Under a robot's chamber flange, the leads of five wafer sensors meet in a small plastic hood, which has to hang where its plug can be reached. Take z = 0 at the flange's underside, with x pointing toward the main axis, which stands at x = 107, y = -8 mm. The flange offers M3 threads at x = -12 and 2, y = -12 mm; round the main axis it has a boss of 95 mm radius that hangs down 12.5 mm. The hood's upright face lies at y = 1.5 mm, with M3 threads at x = -13, z = -32 and x = 13, z = -36.5 mm. Its socket, 10 x 6 mm, stands out toward -y at x = -2, z = -32.5 mm, and the plug is pushed in along x by hand; allow 30 N. The housing's top is 69 mm below the flange. It is air-side work, at up to 80 °C, for 150 robots a year.

The hood needs an upright face below a level one, so a single fold is enough. I cut the bracket by laser from 1.5 mm stainless sheet and bend it once. At this volume that needs no tool of its own.

It is 36 mm wide and hangs down 41 mm, which covers both hood screws and leaves 28 mm above the housing. The plug's push runs along the upright leg, in the plane of the sheet, where it is stiff. The two flange screws, 14 mm apart, take it as 30 x 32.5 / 14 = 70 N each.

The flange's boss would cut into the corner next to the main axis. I notch that corner, 7 mm wide and 14 mm down, which leaves 1 mm beside the boss and 1.5 mm below it.

An 18 x 9 mm window lets the socket through with at least 1.5 mm all round, so only the screws locate the hood. All screw holes are 3.4 mm.

CAD program (FreeCAD, mm):

```python
"""Plug bracket. Hangs from z = 0, with its front face on y = 0."""

import math

import FreeCAD as App
import Part
from FreeCAD import Vector

CLEAR = {3: 3.4, 4: 4.5, 5: 5.5, 6: 6.6, 8: 9}
SHEET_T = 1.5
BRACKET_W = 36
BRACKET_H = 41
BRACKET_SCREWS = [(-12, -12), (2, -12)]
JUNCTION_SCREWS = [(-13, -32), (13, -36.5)]
SOCKET_DROP = 32.5


def drill(shape, places, way, d, depth):
    return shape.cut([Part.makeCylinder(d / 2, depth, p, way) for p in places])


def bracket_folds(x, t):
    """Section of the folded strip; the inside radius is one thickness."""
    def bend(r):
        c = r * math.sqrt(0.5)
        return Vector(x, -t + c, -2 * t + c)

    a = Vector(x, -18, 0)
    b = Vector(x, -t, 0)
    c = Vector(x, t, -2 * t)
    d = Vector(x, t, -BRACKET_H)
    e = Vector(x, 0, -BRACKET_H)
    f = Vector(x, 0, -2 * t)
    g = Vector(x, -t, -t)
    h = Vector(x, -18, -t)
    return Part.Face(Part.Wire([
        Part.LineSegment(a, b).toShape(),
        Part.Arc(b, bend(2 * t), c).toShape(),
        Part.LineSegment(c, d).toShape(),
        Part.LineSegment(d, e).toShape(),
        Part.LineSegment(e, f).toShape(),
        Part.Arc(f, bend(t), g).toShape(),
        Part.LineSegment(g, h).toShape(),
        Part.LineSegment(h, a).toShape(),
    ]))


bracket = bracket_folds(-BRACKET_W / 2, SHEET_T).extrude(Vector(BRACKET_W, 0, 0))
bracket = bracket.cut(Part.makeBox(14, 40, 14, Vector(BRACKET_W / 2 - 7, -20, -14)))  # clears the flange's boss

socket = Part.makeBox(18, SHEET_T, 9, Vector(-9, 0, -SOCKET_DROP - 4.5))
socket = socket.makeFillet(1, [e for e in socket.Edges if e.BoundBox.YLength > SHEET_T / 2])
bracket = bracket.cut(socket)

bracket = drill(bracket, [Vector(x, y, 0) for x, y in BRACKET_SCREWS], Vector(0, 0, -1), CLEAR[3], SHEET_T)
bracket = drill(bracket, [Vector(x, 0, z) for x, z in JUNCTION_SCREWS], Vector(0, 1, 0), CLEAR[3], SHEET_T)

result = bracket.removeSplitter()
Part.show(result)
```
